The spreader bar from which a rider hangs swings on one pivot. You're designing its pin, which also clamps the trolley's frame. The whole rider depends on it.

From the middle, each way: a bush in the spreader's post is centred at 26 mm, an end plate lies between 33.75 and 41.75 mm, and a washer and boss reach to 51.25 mm. A lock nut, up to 15 mm high, follows. The bushes run on a sleeve, 17.96 mm outside, that fills the gap between the end plates. Sleeve, plates and boss will be bored 0.2 mm over your pin.

The worst load is 6.1 kN, shared by the two bushes. The pin must be easy to draw out endways for service. It's used outdoors. Forty a year will do.

Half of 6.1 kN acts 11.75 mm from the middle of an end plate, which makes 36 N m. A 12 mm pin would see 210 MPa in bending even if the sleeve gave no help. Its nuts, at 25 N m, stretch it with about 10 kN, which adds 90 MPa. Together that's 300 MPa, still well within tempered 420 stainless. Shear is only 27 MPa. At 12 mm the sleeve also keeps a wall of nearly 3 mm.

The pin is a straight bar without a head, so it draws out either way once a nut is off. It takes an M12 lock nut at each end. The threads stop short of the end plates, which bear on plain shank.

It is 148 long, so each end passes the nut by 7 mm or more. Chamfers of 1.2 mm start the nuts.

Ground bar already has the right diameter, which leaves facing and threading on the lathe.

The part in CadQuery (millimetres):

```python
"""Pivot pin. Threaded at both ends, and plain where it lies in the end plates. Its nuts take 25 N m."""

import cadquery as cq

THREAD_LEAD = 1.2
NUT_M, PIVOT_L = 12, 148

pin = (
    cq.Workplane("XY")
    .circle(NUT_M / 2)
    .extrude(PIVOT_L / 2, both=True)
    .faces("<Z or >Z")
    .edges()
    .chamfer(THREAD_LEAD)
)

result = pin
```
